- This piece crosses the front of a tracked toy robot. It carries a bumper in the middle and steadies the bearing of a track wheel at each end.
- Distances from the robot's middle, the same to both sides:
  - bumper web, 0 to 1.95 mm, cross-shaped hole
  - bush, 12.1 to 19.9 mm, cross-shaped hole
  - two side plates, 20.05 to 27.95 mm, cross-shaped holes
  - bearing beam, 28.1 to 35.9 mm, round 4.9 mm hole whose last 0.8 mm is widened
  - face of the next piece, 36.1 mm
- The cross-shaped holes suit the building system's profile: 4.8 mm across, ribs 1.8 mm thick. They grip it and keep the bumper from turning.
- Load: up to 8 N across each end, in the bearing beam, from the pull of the track.
- A child pushes it through by hand and pulls it out again.
- Needed: 50,000 a year.

The system fixes the cross profile, so length, ends and material are left to choose.

It is 70.2 mm long. Each end stops 35.1 mm from the middle, just where the bearing beam's hole widens, so it reaches right through the narrow bore and stays 1 mm short of the next piece.

Acetal suits it: it slides through tight ABS holes and springs back after many fittings. The 8 N acts about 4 mm outside the last side plate. That is 32 N mm on a section modulus of about 7 mm³, or 5 MPa, far below what acetal bears.

Both ends are bevelled by 0.5 mm at 45 degrees, so they find the next hole without catching.

It is moulded lying down, with the parting along its axis through two of the ribs. The plastic enters at one end, which keeps the gate mark off the gripping faces.

The model, in CadQuery:

```python
"""Axle 9."""

import cadquery as cq

U = 8
AXLE, AXLE_RIB, AXLE_SHORT = 4.8, 1.8, 1.8  # the last is how much shorter an axle is than its pitches of 8 mm

pitches = 9

length = pitches * U - AXLE_SHORT

cross = cq.Workplane("XY").box(U, AXLE_RIB, length).union(cq.Workplane("XY").box(AXLE_RIB, U, length))

result = (
    cq.Workplane("XY")
    .workplane(offset=-length / 2)
    .circle(AXLE / 2)
    .extrude(length)
    .edges("<Z or >Z")
    .chamfer(0.5)
    .intersect(cross)
)
```
